Each bumper of a rail robot rides on two sliding rods; this is the one that lets the bar swing. Datum: the back face of its mount, outward positive.

The rod runs dry in a 16 mm polymer bush from 0 to 30 mm and slides in by 36 mm. The bar's centre is at 87.5; the bar is a tube 25 mm across with a 13 mm bore, and has a slot 6.2 mm high and 32 long and an upright 4 mm pin. When the bar swings, that pin moves 3.6 mm toward the robot's middle. A spring cap pushes the rod out with up to 63 N, through a groove for a 4 mm cross pin at 69.5. At rest the rod must stop against the mount's back.

Behind the mount sits a switch roller, 10 mm across, its centre at −14 and 10 mm off the axis. It must be free at rest and be lifted by 2 mm within 5 mm of travel, by 4.5 at most.

A foot on the bar loads the rod with 770 N downward. Wet house; 60 a year.

The foot sets the sizes. At the bush 770 × 0.0575 = 44 N m put about 110 MPa on a 16 mm rod; at the tongue's root 770 × 0.015 = 11.6 N m put about 126 MPa on 6 mm. 304 yields at 205 or more and doesn't rust.

The rod is cold-drawn bar, 103 mm long, with its tail turned and its tongue milled, and ground centreless to 15.95 mm. From 72.5 mm outward it is a tongue 6 mm thick that enters the bar. The slot in it is 4.1 mm wide and lets the pin go 3.8 mm both ways. The swing needs this only toward the robot's middle, but the rod also goes in turned half round: with a slot that gave just 0.6 mm outward, the bar would then jam after about 15 of the 36 mm.

The tail reaches 12 mm behind the mount and ends in a 30° cone, 5 mm long. It meets the roller after 0.5 mm and has lifted it by 2 mm after 4. The plain shank then holds it at 3 mm, so a hard blow can't drive into the switch.

Two reamed cross holes take pressed pins: 6 mm at −3 as the stop, and 4 mm at 69.5 for the cap.

The part in FreeCAD (millimetres):

```python
"""Slotted rod."""

import math
import FreeCAD as App
import Part
from FreeCAD import Vector

NX, NY, PZ = Vector(-1, 0, 0), Vector(0, -1, 0), Vector(0, 0, 1)
SIDES = (-1, 1)
TIGHT = 0.02
SHEET = 2
BUMPER_X = -85.5
BUMPER_OUT = SHEET - BUMPER_X  # from the mount's back to the bar's centre
ROD_D, ROD_PLAY, ROD_ENDS = 16, 0.05, (-12, BUMPER_OUT + 3.5)  # a foot's 770 N bend the rod by 110 MPa
ROD_TONGUE = 6
ROD_SHOULDER = 72.5
ROD_EYE, ROD_SLOT = 4.1, (-3.8, 3.8)  # the bar's far pin goes 3.6 inward at full swing; alike both ways, as the rod also fits turned half round
STOP_PIN = (6, 24)
CAP_PIN = (4, 24)
CAP_PIN_Z = 69.5
ROD_CAM = 5
CAM_ANGLE = 30


def block(x0, x1, y0, y1, z0, z1):
    corner = Vector(min(x0, x1), min(y0, y1), min(z0, z1))
    return Part.makeBox(abs(x1 - x0), abs(y1 - y0), abs(z1 - z0), corner)


def turned(*points):
    """Revolves (radius, z) corners about the z axis."""
    corners = [Vector(x, 0, z) for x, z in points]
    face = Part.Face(Part.makePolygon(corners + corners[:1]))
    return face.revolve(Vector(0, 0, 0), PZ, 360)


def slot(x0, x1, z, d, y0, y1):
    """A slot along x between the end centres x0 and x1, cut from y0 to y1."""
    h = d / 2
    a, b = Vector(x0, y0, z - h), Vector(x1, y0, z - h)
    c, e = Vector(x1, y0, z + h), Vector(x0, y0, z + h)
    wire = Part.Wire([
        Part.LineSegment(a, b).toShape(),
        Part.Arc(b, Vector(x1 + h, y0, z), c).toShape(),
        Part.LineSegment(c, e).toShape(),
        Part.Arc(e, Vector(x0 - h, y0, z), a).toShape(),
    ])
    return Part.Face(wire).extrude(Vector(0, y1 - y0, 0))


slotted = True

(tail, tip), r, shank = ROD_ENDS, ROD_D / 2, (ROD_D - ROD_PLAY) / 2
rod = turned((0, tail), (shank - ROD_CAM * math.tan(math.radians(CAM_ANGLE)), tail), (shank, tail + ROD_CAM), (shank, tip), (0, tip))
for s in SIDES:
    rod = rod.cut(block(-r, r, s * ROD_TONGUE / 2, s * r, ROD_SHOULDER, tip))
if slotted:
    rod = rod.cut(slot(ROD_SLOT[0], ROD_SLOT[1], BUMPER_OUT, ROD_EYE, -r, r))
else:
    rod = rod.cut(Part.makeCylinder(ROD_EYE / 2, ROD_D, Vector(0, r, BUMPER_OUT), NY))
rod = rod.cut(Part.makeCylinder((STOP_PIN[0] - TIGHT) / 2, ROD_D, Vector(0, r, -STOP_PIN[0] / 2), NY))
rod = rod.cut(Part.makeCylinder((CAP_PIN[0] - TIGHT) / 2, ROD_D, Vector(r, 0, CAP_PIN_Z), NX))

result = rod.removeSplitter()
Part.show(result)
```
